At the front of a glass lifter's boom, a 75 mm square steel tube with an 8 mm wall must be joined to two upright steel side plates that carry the tilting head. The plates' inner faces are 110 mm apart, centred on the tube, and reach from 126 mm below its axis to about 110 mm above. The joint carries 4.5 kNm of bending with the pane straight ahead, and 1.9 kNm of twist with the pane swung aside. A tilt lever swings back between the plates. Ahead of the tube's end face it leaves 55 mm free at the level of the axis, narrowing to 22 mm at 46 mm above it. Outdoor use; 200 a year.

Twist is the hard part: it drives one side plate up and the other down, with 1.9 kNm / 110 mm = 17 kN each. A thin cross plate would let them. I use a solid block, sawn 110 mm long from 120 × 40 mm S355 flat, so the saw sets the width that fits between the plates. A rolled 110 mm flat may be 2 mm too wide or too narrow.

It is 120 mm high, from 74 mm below the tube's axis to 46 above. The tube's top is at 37.5, which leaves 8.5 mm for a fillet weld.

Up to the axis the full 40 mm clears the lever by 15. Above it I mill a rebate 25 mm deep across the whole width. The 15 mm that remains clears the lever by 7 at the top edge. Stiffness in twist grows with the cube of thickness, less a quarter here because the block is thick for its height, so the lower part is some 14 times as stiff as a 15 mm plate of its height. The rebate's inner corner has a 4 mm radius.

The model, in build123d:

```python
"""Bulkhead. Origin in the middle of the block, x across, y up: the tube's axis is at y = 14, its end face at z = 20, and the lever on the -z side. BOOM_TUBE is the gap between the side plates."""

from math import radians, sin, tan
from build123d import *

BOOM_TUBE = 110
CHEEK_X = BOOM_TUBE / 2
BULKHEAD_H, BULKHEAD_T, REBATE_H, REBATE_D, REBATE_R = 120, 40, 46, 25, 4
X, Y, Z = Vector(1, 0, 0), Vector(0, 1, 0), Vector(0, 0, 1)


def at(x, y, z, up=Z, across=None):
    """A place whose z runs along up and whose x runs along across."""
    return Location(Plane((x, y, z), across or (Y if abs(up.X) > 0.9 else X - up * up.X), up))


def side(x, t=0, y=0, z=0):
    """For a plate drawn in side view, t thick about x."""
    return at(x - t / 2, y, z, X)


def spot(frame, x=0, y=0, z=0):
    return (frame * Pos(x, y, z)).position


def way(frame, v):
    return spot(frame, *v) - spot(frame)


WORLD = Location()


def outline(*corners):
    """A face through corners (x, y) or (x, y, radius)."""
    points, ends, edges = [Vector(*c[:2]) for c in corners], [], []
    for k, (p, c) in enumerate(zip(points, corners)):
        a, b = (points[k - 1] - p).normalized(), (points[(k + 1) % len(points)] - p).normalized()
        r, half = c[2] if len(c) > 2 else 0, radians(a.get_angle(b)) / 2
        ends.append((p + a * (r / tan(half)), p + (a + b).normalized() * (r / sin(half) - r), p + b * (r / tan(half))) if r else (p,))
    for before, here in zip(ends[-1:] + ends, ends):
        if (here[0] - before[-1]).length > 1e-5:
            edges.append(Edge.make_line(before[-1], here[0]))
        if len(here) > 1:
            edges.append(Edge.make_three_point_arc(*here))
    return Face(Wire(edges))


def oblong(x0, x1, y0, y1, r=0):
    return outline((x0, y0, r), (x1, y0, r), (x1, y1, r), (x0, y1, r))


def centred(w, h, r=0):
    return oblong(-w / 2, w / 2, -h / 2, h / 2, r)


def pad(sketch, z0, z1, on=WORLD, mode=Mode.ADD):
    """Extrudes a sketch from z0 to z1 of a place."""
    extrude(on * Pos(0, 0, z0) * sketch, z1 - z0, dir=way(on, Z), mode=mode)


def pocket(sketch, z0, z1, on=WORLD):
    pad(sketch, z0, z1, on, Mode.SUBTRACT)


with BuildPart() as bulkhead:
    pad(centred(BOOM_TUBE, BULKHEAD_H), -BULKHEAD_T / 2, BULKHEAD_T / 2)
    pocket(centred(2 * REBATE_H, 2 * REBATE_D, REBATE_R), -CHEEK_X, CHEEK_X, side(0, 0, BULKHEAD_H / 2, -BULKHEAD_T / 2))

result = bulkhead.part
```
